The tub is the lower half of a mower's watertight hull. Datum: ground under the drive axle's middle; x right, y forward, z up, in mm.

- Wheel drives enter from both sides: axle at y 0, z 124; spigot Ø46.1, seats at x ±124, four screws at 64 × 28.
- Castor stems turn at (±135, −292) in 22 × 7 bearings, lower faces at z 99 and 130.
- The main cutter's Ø64 cup slides through at (0, −130). Its bellows is clamped at z 118 by eight screws on radius 57.5. Two 8 mm guide rods stand at x ±52, and the lift's four feet at (±42, ±40) from its axis, z 136.
- Edge motor: spigot Ø46.1 at (0, −345), seat at z 85, four screws on radius 36, at 45° to x and y.
- A lid closes it at z 160; its tongue, 1.2 deep, presses on a 4 mm sponge cord.
- An M16 charging plug enters in front, z 118.
- Screwed on from below at z 85: the comb guard at (±58, −312) and (±54, −366), the disc guard at (±75, −198) and (±75, −62), the carrying handle at (±60, 66) and (±60, 112).
- A vent membrane lies in a Ø22 seat under the floor at (0, 95); its cap seats at z 79, with two screws at x ±17.5.
- Inside: battery 70 × 95 × 22, upright board 196 × 108.
- Machine mass 12.4 kg; hose jets; 40,000 a year.

So many seats must hold their places to each other and stay dry that I make them in one injection moulding. PP-GF30 is stiff and hardly swells in water, which keeps the rim true.

The hull is 4 mm thick with 1.5° of draft, and 2.4 mm ribs cross the floor. The rim widens by 7.2 mm and holds a groove 4.6 wide and 4 deep for the cord. The 16 lid screws stand outside that groove, so their holes can't leak inward. The castor bearings sit in Ø29 bosses on outriggers, also outside the seal, with ribs back to the wall.

Round the cutter the floor rises as a dome to z 118, which gives the bellows a hollow to fold in. The side ports lie across the mould's pull and need a slide each; the charging plug's hole in front needs a third. Everything else draws vertically.

The model, in CadQuery:

```python
"""Tub."""

import math
import cadquery as cq

DRAFT = 1
PIN_DRAFT = 0.6
LEAST_DRAFT = 0.55
ROOT = 0.7  # radius along the floor of the cord's groove
SIDES = (-1, 1)
BIG = (4.2, 3.4, 4.6, 8.6)
MID = (3.5, 2.8, 3.9, 7)
SMALL = (2.9, 2.3, 3.2, 6)
AXLE_Z = 124
DRIVE_X = 150
DRIVE_FLANGE = -26
DRIVE_SCREWS = (32, 14)
PORT_D = 46.3
PORT_RING = 53
GASKET_GAP = 1.2
CASTOR_AT = (135, -292)
SWIVEL_BEARINGS = (99, 130)
HULL = 4  # wall of the tub
TUB = ((56, -392, 15), (80, -368, 15), (80, -296, 15), (112, -256, 15), (112, 108, 15), (84, 126, 15))
FLOOR_Z = 85
RIM_Z = 160
RIM_WIDTH = 7.2
RIM_DEPTH = 7
GROOVE = (0, 4.6, 4)  # from, to outside the wall; depth
RIM_SCREWS = {(35, -404): 90, (92, -340): 180, (105, -284): 141, (124, -205): 180, (124, -130): 180, (124, -55): 180, (124, 65): 180, (45, 138): 270}  # each with the way to the wall
RIM_EAR = (5.5, 35, 7)  # round each of them: radius, flare, reach toward the wall
RIM_BOSS = 14
OUTRIGGER = ((110, -236), (155, -284, 14), (143, -310, 14), (78, -322))
OUTRIGGER_RIBS = ((108, -250), (77, -308))
FLOOR_RIBS = (-292, -265, -215, -90, 66, 112)
KEEL_RIBS = (75, -265, 20)  # x; from, to
WALL_RIBS = (-245, -205, -165, -130, -55, 74, 100)
VENT_AT = (0, 95)
VENT_D = 22
VENT_SCREW = 17.5
VENT_FOOT = FLOOR_Z - 6
TUB_DRAFT = 1.5
INLET_Z = 118  # the panel plug for the charging lead, in the front wall, where a hand reaches it from below
INLET_THREAD = (16, 1.5)
SWIVEL_WELL = 23.6  # at its mouth, which a cap closes
HANDLE_SCREWS = ((60, FLOOR_RIBS[-2]), (60, FLOOR_RIBS[-1]))
CLIPS = ((90, -90), (90, -180))
CUT_RANGE = (20, 55)
CUTTER_Y = -130
EDGE_Y = -345
EDGE_SCREW_R = 36
SHROUD_SCREWS = ((KEEL_RIBS[0], CUTTER_Y - 68), (KEEL_RIBS[0], CUTTER_Y + 68))
GUARD_SCREWS = ((58, -312), (54, -366))
DOME_R = 65
DOME_Z = 118
DOME_HOLE = 33.5
ROD_X = 52
ROD_Z = 123
SLEEVE_Z = 110
FRAME_LEGS = (42, 40)
FRAME_FOOT = 136
RING_SCREWS = (57.5, 8)  # radius, count
BOARD_T = 1.6
BATTERY = (70, 95, 22)
BATTERY_AT = (0, -12, 90)
BRACKET_SCREW = (45, -42)
BRACKET_Z = BATTERY_AT[2] + BATTERY[2] + 2
MAIN_BOARD = (196, 108)
MAIN_AT = (0, 47.6, 150)
BOARD_RIBS = (51, 73)  # under the board
BOARD_GUIDE = (4, 158)  # a slot at each end: how far it reaches over the board, its top


def both(half):
    """A whole outline from its right half."""
    return (*half, *((-x, *rest) for x, *rest in reversed(half) if x))


def mirrored(points):
    """The points and their twins on the left."""
    return [(side * x, *rest) for x, *rest in points for side in SIDES if x or side > 0]


def polar(radius, angle):
    return radius * math.cos(math.radians(angle)), radius * math.sin(math.radians(angle))


def slope(height, angle=DRAFT):
    return abs(height) * math.tan(math.radians(angle))


def corners(points):
    """For each corner: its place, its radius, and the unit ways to the corners before and after."""
    spots = [cq.Vector(p[0], p[1]) for p in points]
    return [(p, (*points[k], 0)[2], (spots[k - 1] - p).normalized(), (spots[(k + 1) % len(spots)] - p).normalized()) for k, p in enumerate(spots)]


def grown(points, by):
    """The outline moved outward by so much, its radii with it."""
    turn = math.copysign(1, sum(a[0] * b[1] - a[1] * b[0] for a, b in zip(points, (*points[1:], points[0]))))
    moved = []
    for p, radius, back, on in corners(points):
        first, second = cq.Vector(-back.y, back.x) * turn, cq.Vector(on.y, -on.x) * turn
        q = p + (first + second) * (by / (1 + first.dot(second)))
        moved.append((q.x, q.y, radius and max(radius + by * math.copysign(1, on.cross(back).z * turn), 0.5)))
    return tuple(moved)


def sketch(points, workplane):
    """A closed wire through (x, y) or (x, y, corner radius) on the workplane."""
    runs = []
    for p, radius, back, on in corners(points):
        if radius:
            half = back.getAngle(on) / 2
            reach = radius / math.tan(half)
            middle = p + (back + on).normalized() * (radius * (1 / math.sin(half) - 1))
            runs.append((p + back * reach, middle, p + on * reach))
        else:
            runs.append((p,))
    path = workplane.moveTo(runs[0][0].x, runs[0][0].y)
    for run, after in zip(runs, runs[1:] + runs[:1]):
        if len(run) == 3:
            path = path.threePointArc((run[1].x, run[1].y), (run[2].x, run[2].y))
        path = path.lineTo(after[0].x, after[0].y)
    return path.close()


def lofted(*sections):
    """A ruled solid through outlines, each with its height."""
    wires = [sketch(points, cq.Workplane("XY", origin=(0, 0, z))).val() for points, z in sections]
    return cq.Solid.makeLoft(wires, True)


def oblong(width, length, radius=0, x=0, y=0):
    return tuple((x + a * width / 2, y + b * length / 2, radius) for a, b in ((1, -1), (1, 1), (-1, 1), (-1, -1)))


def drafted(points, start, end, draft=DRAFT):
    """A prism with the outline at the height start, which narrows toward the height end."""
    return lofted((points, start), (grown(points, -slope(end - start, draft)), end))


def turned(points):
    """A revolve about z of a section through (radius, z)."""
    return sketch(points, cq.Workplane("XZ")).revolve(360, (0, 0, 0), (0, 1, 0)).val()


def peg(diameter, start, end, draft=DRAFT):
    """A round prism with this diameter at the height start, which narrows toward the height end."""
    return turned(((0, start), (diameter / 2, start), (diameter / 2 - slope(end - start, draft), end), (0, end)))


def rib(a, b, start, end, thick=2.2):
    """A drafted rib from a to b in plan, with its root at the height start."""
    a, b = cq.Vector(*a), cq.Vector(*b)
    side = cq.Vector(-(b - a).y, (b - a).x).normalized() * (thick / 2)
    return drafted(tuple((p.x, p.y) for p in (a - side, b - side, b + side, a + side)), start, end, 0.6)


def group(shapes):
    return cq.Workplane("XY").newObject(list(shapes))


def at_spots(feature, spots):
    """The feature at each (x, y)."""
    return [feature.translate(cq.Vector(x, y, 0)) for x, y in spots]


def inside_corners(body, face):
    """The edges of the body round the opening in a flat face."""
    return body.newObject(face.innerWires()).edges()


def tub_plan(wider=0):
    return grown(both(TUB), wider)


def drive_plane(side, x=DRIVE_X):
    """z runs outward along the axle, y up."""
    return cq.Plane((side * x, 0, AXLE_Z), (0, side, 0), (side, 0, 0))


def at_drives(features):
    return [feature.moved(cq.Location(drive_plane(side))) for side in SIDES for feature in features]


def edge_screws():
    return [(x, EDGE_Y + y) for x, y in (polar(EDGE_SCREW_R, 45 + 90 * k) for k in range(4))]


def vent_screws():
    return [(VENT_AT[0] + side * VENT_SCREW, VENT_AT[1]) for side in SIDES]


def frame_legs():
    return [(a * FRAME_LEGS[0], CUTTER_Y + b * FRAME_LEGS[1]) for a in SIDES for b in SIDES]


def ring_screws():
    radius, count = RING_SCREWS
    return [(x, CUTTER_Y + y) for x, y in (polar(radius, 360 * (k + 0.5) / count) for k in range(count))]


def rods():
    return [(side * ROD_X, CUTTER_Y) for side in SIDES]


def inlet_bore():
    """Through the tub's front wall, along y."""
    y = TUB[-1][1] - slope(RIM_Z - INLET_Z, TUB_DRAFT)
    bore = peg(INLET_THREAD[0] + 0.4, 2, -HULL - 2, PIN_DRAFT)
    return bore.rotate(cq.Vector(0, 0, 0), cq.Vector(1, 0, 0), -90).translate(cq.Vector(0, y, INLET_Z))


def at_rim_screws(feature):
    """The feature at each screw of the rim, with its +x toward the wall."""
    return [
        feature.rotate(cq.Vector(0, 0, 0), cq.Vector(0, 0, 1), 90 + side * (way - 90)).translate(cq.Vector(side * x, y, 0))
        for (x, y), way in RIM_SCREWS.items()
        for side in SIDES
    ]


def rim_ear(end):
    """It flares from a screw into the rim."""
    radius, flare, reach = RIM_EAR
    apex = radius / math.sin(math.radians(flare))
    half = slope(apex + reach, flare)
    return drafted(((-apex, 0, radius), (reach, -half), (reach, half)), RIM_Z, end)


def tub_form(depth):
    form = cq.Workplane(obj=drafted(tub_plan(-depth), RIM_Z, FLOOR_Z + depth, TUB_DRAFT))
    return form.faces("<Z").edges().fillet(9 - depth)


def dome(wider):
    """The hollow under the tub in which the bellows folds."""
    hollow = turned(((0, FLOOR_Z - 1), (DOME_R + wider, FLOOR_Z - 1), (DOME_R + wider - 1, DOME_Z + wider, 3 + wider), (0, DOME_Z + wider)))
    return hollow.translate(cq.Vector(0, CUTTER_Y, 0))


FLOOR_SCREWS = GUARD_SCREWS + SHROUD_SCREWS + HANDLE_SCREWS


def tub_fittings():
    """What stands on the tub's floor."""
    floor, (width, length, _), (_, y, z) = FLOOR_Z + 1, BATTERY, BATTERY_AT
    board = MAIN_AT[1] - BOARD_T / 2
    parts = at_spots(peg(BIG[3], floor, FLOOR_Z + 16), edge_screws() + mirrored(FLOOR_SCREWS))
    parts += at_spots(peg(MID[3] + 0.4, DOME_Z + 1, DOME_Z + 12), ring_screws())
    parts += at_spots(peg(BIG[3] + 0.6, floor, BRACKET_Z), mirrored([BRACKET_SCREW]))
    parts += at_spots(peg(BIG[3] + 0.4, DOME_Z + 1, FRAME_FOOT), frame_legs())
    parts += at_spots(peg(13.6, DOME_Z + 1, CUT_RANGE[0] + SLEEVE_Z), rods())
    parts += [rib((x, y - length / 2), (x, y + length / 2), floor, z) for x in (-22, 0, 22)]
    parts += [rib((side * (width / 2 + 1.4), y - length / 2 + 4), (side * (width / 2 + 1.4), y + length / 2 + 2), floor, z + 10) for side in SIDES]
    parts += [rib((-width / 2 - 1, y + length / 2 + 1.4), (width / 2 + 1, y + length / 2 + 1.4), floor, z + 10)]
    parts += [rib((side * 29, y - length / 2 - 10), (side * 29, y - length / 2 - 0.2), floor, z + 14) for side in SIDES]
    parts += [rib((side * x, board - 10), (side * x, board + 10), floor, MAIN_AT[2] - MAIN_BOARD[1] / 2 + 8, 2.6) for x in BOARD_RIBS for side in SIDES]
    end, (reach, top) = MAIN_BOARD[0] / 2, BOARD_GUIDE
    parts += [rib((side * (end - reach), board), (side * (end + 3.6), board), floor, top, 8) for side in SIDES]
    parts += [rib((side * (end + 2), board), (side * 115, board), floor, top - 4, 3) for side in SIDES]
    parts += at_spots(peg(4.4, floor, FLOOR_Z + 36), [(x + side * 7, at) for x, at in mirrored(CLIPS) for side in SIDES])
    parts += [rib((-115, at), (115, at), floor, FLOOR_Z + 11, 2.4) for at in FLOOR_RIBS]
    parts += [rib((side * KEEL_RIBS[0], KEEL_RIBS[1]), (side * KEEL_RIBS[0], KEEL_RIBS[2]), floor, FLOOR_Z + 11, 2.4) for side in SIDES]
    parts += [rib((side * 101, at), (side * 115, at), floor, RIM_Z - 8, 2.8) for at in WALL_RIBS for side in SIDES]
    return parts


def swivel_seats():
    low, high = SWIVEL_BEARINGS
    return turned(((0, low - 1), (11.5, low - 1), (10.97, low), (10.97, low + 7), (10.1, low + 7), (9.7, high), (10.97, high), (10.97, high + 7), (11.5, high + 8), (SWIVEL_WELL / 2, RIM_Z), (0, RIM_Z)))


def port_bore():
    return peg(PORT_D + 0.3, DRIVE_FLANGE, TUB[3][0] - DRIVE_X - 7, PIN_DRAFT)


def make_room():
    """The hollow of the tub, less what stands in it."""
    room = tub_form(HULL).cut(group([dome(HULL)]))
    room = inside_corners(room, room.faces("<Z").val()).fillet(HULL / 2)
    return room.cut(group(tub_fittings()))


def make_tub():
    inner, outer, depth = GROOVE
    x, y = DRIVE_SCREWS
    wall = TUB[3][0] - DRIVE_X - 4
    spots = [(a * x, b * y) for a in SIDES for b in SIDES]

    tub = tub_form(0).union(group([drafted(tub_plan(RIM_WIDTH), RIM_Z, RIM_Z - RIM_DEPTH)]))
    tub = inside_corners(tub, tub.faces("|Z").faces(">Z[-2]").val()).fillet(1.5)

    outrigger = [drafted(OUTRIGGER, RIM_Z, RIM_Z - HULL)]
    outrigger += at_spots(peg(29, RIM_Z, SWIVEL_BEARINGS[0] - 1, 0.7), [CASTOR_AT])
    outrigger += [rib(CASTOR_AT, root, RIM_Z - 1, 112, 3) for root in OUTRIGGER_RIBS]
    tub = tub.union(group([*outrigger, *(s.mirror("YZ") for s in outrigger)]))

    ears = at_rim_screws(peg(BIG[3] + 1.4, RIM_Z, RIM_Z - RIM_BOSS))
    ears += at_rim_screws(rim_ear(RIM_Z - HULL))
    ears += at_rim_screws(rib((0, 0), (14, 0), RIM_Z, RIM_Z - RIM_BOSS + 1, 3))
    tub = tub.union(group(ears))

    ports = [peg(PORT_RING + 0.6, wall, DRIVE_FLANGE - GASKET_GAP), *at_spots(peg(BIG[3] + 0.6, wall, DRIVE_FLANGE), spots)]
    tub = tub.union(group(at_drives(ports)))

    tub = tub.cut(group([*make_room().solids().vals(), dome(0)]))

    vent = at_spots(peg(VENT_D + 5.4, FLOOR_Z + 1, VENT_FOOT), [VENT_AT])
    vent += at_spots(peg(SMALL[3] + 0.6, FLOOR_Z + 1, VENT_FOOT), vent_screws())
    tub = tub.union(group(vent))

    groove = (
        cq.Workplane(obj=drafted(tub_plan(outer), RIM_Z, RIM_Z - depth))
        .cut(group([drafted(tub_plan(inner), RIM_Z, RIM_Z - depth, -DRAFT)]))
        .faces("<Z")
        .edges()
        .fillet(ROOT)
    )
    tub = tub.cut(groove)

    holes = [port_bore(), *at_spots(peg(BIG[1], DRIVE_FLANGE, DRIVE_FLANGE - 12, PIN_DRAFT), spots)]
    tub = tub.cut(group(at_drives(holes)))

    holes = at_spots(peg(BIG[1], RIM_Z, RIM_Z - RIM_BOSS, PIN_DRAFT), mirrored(RIM_SCREWS))
    holes += at_spots(peg(BIG[1], FLOOR_Z, FLOOR_Z + 14, PIN_DRAFT), edge_screws() + mirrored(FLOOR_SCREWS))
    holes += at_spots(peg(MID[1], DOME_Z, DOME_Z + 9.8, PIN_DRAFT), ring_screws())
    holes += at_spots(peg(BIG[1], BRACKET_Z, FLOOR_Z + HULL, PIN_DRAFT), mirrored([BRACKET_SCREW]))
    holes += at_spots(peg(BIG[1], FRAME_FOOT, DOME_Z + HULL, PIN_DRAFT), frame_legs())
    holes += at_spots(peg(7.95, CUT_RANGE[0] + SLEEVE_Z, ROD_Z, 0), rods())
    holes += at_spots(swivel_seats(), mirrored([CASTOR_AT]))
    holes += at_spots(peg(2 * DOME_HOLE, DOME_Z, DOME_Z + HULL), [(0, CUTTER_Y)])
    holes += at_spots(peg(PORT_D, FLOOR_Z, FLOOR_Z + HULL, 0), [(0, EDGE_Y)])
    holes += at_spots(turned(((0, VENT_FOOT), (VENT_D / 2 + 0.4, VENT_FOOT), (VENT_D / 2, VENT_FOOT + 0.5), (VENT_D / 2 - 0.05, FLOOR_Z), (7, FLOOR_Z), (7, FLOOR_Z + HULL), (0, FLOOR_Z + HULL))), [VENT_AT])
    holes += at_spots(peg(SMALL[1], VENT_FOOT, VENT_FOOT + 8.2, PIN_DRAFT), vent_screws())
    holes += [inlet_bore()]
    tub = tub.cut(group(holes))

    foot, (reach, top) = MAIN_AT[2] - MAIN_BOARD[1] / 2, BOARD_GUIDE
    tub = tub.cut(group([board_slot(foot, top - 3, top, 0.6)]))
    return tub.cut(group(drafted(oblong(2 * reach, BOARD_T + 0.1, 0, side * (MAIN_BOARD[0] / 2 - reach), MAIN_AT[1] - BOARD_T / 2), foot, FLOOR_Z + HULL, PIN_DRAFT) for side in SIDES))


def board_slot(floor, neck, mouth, flare):
    """It takes an edge of the main board: drafted from its floor to its neck, and flared from there to its mouth."""
    plan, draft = oblong(MAIN_BOARD[0] + 0.4, BOARD_T + 0.2, 0, 0, MAIN_AT[1] - BOARD_T / 2), slope(neck - floor, LEAST_DRAFT)
    flared = tuple((x, y + math.copysign(flare, y - MAIN_AT[1] + BOARD_T / 2)) for x, y, _ in grown(plan, draft + slope(mouth - neck, LEAST_DRAFT)))
    return lofted((plan, floor), (grown(plan, draft), neck), (flared, mouth))


result = make_tub()
```
